The hollow pivot of a robot's hand has one bearing pair inside it and one bearing round it. One part must keep both from creeping out of place.

Datum: the pivot's end face.
- Pivot: 100 mm outside, bored 80, with six M3 threads on a 90 circle, 8 deep.
- Inner pair: outer rings 80 mm outside and 65 inside, flush with the face. Everything inside 65 mm turns at up to 3,040 rpm.
- Outer bearing: inner ring from 100 to 117 mm, flush with the face. Beyond 117 it must stay free.
- A gear, 105 mm across, turns 4 mm in front of the face.
- Push from the inner pair: 0.25 kN.
- Oil bath. 400 a year.

Only 4 mm are free in front of the face, and screw heads must fit there too. That calls for a thin flat plate. At 1.5 mm, with button heads 1.65 mm high, it stands 3.15 mm proud and clears the gear by 0.85 mm.

The 72 mm hole leaves a 4 mm lip over the outer rings of the inner pair and stays 3.5 mm clear of the parts that turn. The outside is a 104 mm square with 48 mm corner radii, so it laps the outer bearing's inner ring by 2 to 3.7 mm and never reaches 117 mm. One plate thus holds both.

Each of the six screws takes about 40 N of the 0.25 kN. Between them nothing holds the plate down, so the stress gathers at their heads. Even if only a strip as wide as the 5.7 mm head carried that share, with a lever of 6.2 mm to the lip's edge, it would bend with about 120 MPa. That is half the yield point of mild steel S235, which is therefore enough.

Outline, hole and the 3.4 mm screw holes are laser-cut in one pass. Tumbling takes off the burrs, which would otherwise end up in the oil, and the plate is blackened.

The model, in CadQuery:

```python
"""Trunnion retainer."""

import cadquery as cq

CLEAR = {3: 3.4, 4: 4.5, 5: 5.5, 6: 6.6, 8: 9, 10: 11, 12: 13.5, 16: 17.5, 20: 22}
TRUNNION_BOLTS = (3, 6, 90)  # size, count, circle
RETAINER_HOLE = 72


def circle_of(plane, bolts):
    """A bolt circle whose first and last holes straddle +x."""
    size, count, circle = bolts
    return plane.polarArray(circle / 2, 180 / count, 360, count)


piece = (
    cq.Workplane("XY")
    .box(104, 104, 1.5, centered=(True, True, False))
    .edges("|Z")
    .fillet(48)
    .faces(">Z")
    .workplane(origin=(0, 0, 0))
    .hole(RETAINER_HOLE)
)

top = piece.faces(">Z").workplane(origin=(0, 0, 0))
result = circle_of(top, TRUNNION_BOLTS).hole(CLEAR[TRUNNION_BOLTS[0]])
```
